Design the valve-side half of a two-piece wheel rim for a hand truck that runs on 4.10/3.50-4 tyres with inner tubes at 2 bar. The datum is the plane in the middle of the tyre where the halves meet and are welded; on the wheel's axis a steel hub 42.4 mm in diameter passes through and ends 6.5 mm beyond that plane, the bead seat is 101.6 mm in diameter, and the flange's tyre-side face is 28 mm from the plane. The tube's TR13 valve needs an 11.5 mm hole, and people must be able to change the tyre with levers. Each wheel carries 1,320 N over gravel and in rain, and 6,000 halves are needed a year.

At 6,000 a year a drawn pressing pays for its tools, and DC01 sheet, 1.5 mm thick, draws and welds well. Every bend has an inside radius of 3 mm.

Changing the tyre settles the shape. Next to the joint plane I sink a well, 68 mm across and 8 mm wide in this half. With one side of the bead in the well, the way to the top of the opposite flange is 34 + 62.5 = 96.5 mm, less than the bead's 101.6 mm, so the bead can be levered over.

A cone leads from the well up to the seat, and the valve's hole is pierced square to it. The flange is 125 mm across, with its lip turned outward, away from the tyre. The centre hole is 42.6 mm, and the hub's end leaves 5 mm outside the disc for a weld. Zinc plating follows welding.

The part in CadQuery (millimetres):

```python
"""Outer rim."""

from math import atan2, degrees
import cadquery as cq

RIM_T, RIM_DISC, RIM_WELL, RIM_STEP, RIM_SEAT, RIM_HALF, RIM_R, RIM_LIP = 1.5, 34, 8, 17, 50.8, 28, 62.5, 34  # 4 inch bead seat, for tyres 4.10/3.50-4
VALVE_HOLE = 11.5
VALVE_AT, VALVE_LEAN = ((RIM_DISC + RIM_SEAT) / 2, 0, (RIM_WELL + RIM_STEP) / 2), degrees(atan2(RIM_STEP - RIM_WELL, RIM_SEAT - RIM_DISC))
HUB_D = 42.4


def outline(*corners):
    """A face from corners (x, y) or (x, y, radius)."""
    points = [c[:2] for c in corners]
    face = cq.Sketch().polygon(points + points[:1])
    for x, y, radius in (c for c in corners if len(c) == 3):
        face = face.vertices(cq.selectors.NearestToPointSelector((x, y, 0))).fillet(radius).reset()
    return face


def bent_section(t, radius, *points):
    """A sheet t thick, lying to the left of the points, bent at that inside radius."""
    ways = [(cq.Vector(*b) - cq.Vector(*a)).normalized() for a, b in zip(points, points[1:])]
    near, far = [], []
    for point, a, b in zip(points, ways[:1] + ways, ways + ways[-1:]):
        turn = a.cross(b).z
        back = cq.Vector(*point) + cq.Vector(0, 0, t).cross(a + b) * (1 / (1 + a.dot(b)))
        near.append((*point, radius + t * (turn > 0)) if a != b else point)
        far.append((back.x, back.y, radius + t * (turn < 0)) if a != b else (back.x, back.y))
    return outline(*near, *reversed(far))


def rim_section(start):
    """Half a rim, from the radius start outward: the disc, the well that takes the bead while the tyre is levered on, its cone, the bead seat and the flange."""
    return bent_section(RIM_T, 2 * RIM_T, (start, 0), (RIM_DISC, 0), (RIM_DISC, RIM_WELL), (RIM_SEAT, RIM_STEP),
                        (RIM_SEAT, RIM_HALF), (RIM_R, RIM_HALF), (RIM_R, RIM_LIP))


def make_inner_rim():
    return (
        cq.Workplane("XZ")
        .placeSketch(rim_section(HUB_D / 2 + 0.1))
        .revolve(360, (0, 0, 0), (0, 1, 0))
    )


valve_hole = (
    cq.Workplane(cq.Plane(cq.Location(VALVE_AT, (0, -VALVE_LEAN, 0))))
    .circle(VALVE_HOLE / 2)
    .extrude(2 * RIM_T, both=True)
)

result = make_inner_rim().cut(valve_hole)
```
